Each side of a grab's frame is a pair of upright 15 mm plates with an 84 mm gap, and they need tying together at the level of the jaw pivots and below. The tie stands upright across the gap, 272 mm inward of a pivot, with its foot 129 mm below the pivot. On its outer side it also backs up a stop for the open jaw, 60 mm high, whose top lies 71 mm below the pivot. When the driver pushes down, that stop is loaded with 115 kN. The stop is welded to one of the two upright plates, and its lower bead ends near a lower corner of the tie. Make 240 a year; they get painted with the frame.

A flat S355 plate does this, laser-cut and welded along both long edges. It is 84 mm wide to fill the gap, and 160 mm high, so that it backs nearly the whole height of the stop and ties the upright plates well above it.

The corners are clipped by 20 mm along the edge and 12 mm across, so that the tie's own beads end 20 mm above its foot and don't run into the stop's lower bead, at whichever corner it lies. That leaves 120 mm of straight edge on each side. If one edge took the whole 115 kN, the shear in the 15 mm plate would be 115,000 / (15 × 120) = 64 MPa, so ordinary structural steel is enough. The shape is symmetrical and can't be fitted the wrong way round.

The part in CadQuery (millimetres):

```python
"""Spacer. Ties an inner wall to its cheek, the outer of the two upright plates. Drawn lying flat: x runs up from its foot, y across the gap"""

import cadquery as cq

PLATE = 15                          # thickness of the spacer, the cheek and the wall
CHEEK_Y = 301                       # outer face
WALL_Y = 187                        # inner face
SPACER_H = 160
GUSSET_CLIP = (20, 12)
CHEEK_IN = CHEEK_Y - PLATE
WALL_OUT = WALL_Y + PLATE


def clipped(length, width):
    """A plate that fits between two others, its corners clipped to pass their welds; x from 0 to length."""
    a, b = GUSSET_CLIP
    half = [(0, width / 2 - b), (a, width / 2), (length - a, width / 2), (length, width / 2 - b)]
    return cq.Workplane("XY").polyline(half + [(x, -y) for x, y in reversed(half)]).close()


spacer = clipped(SPACER_H, CHEEK_IN - WALL_OUT).extrude(PLATE)

result = spacer
```
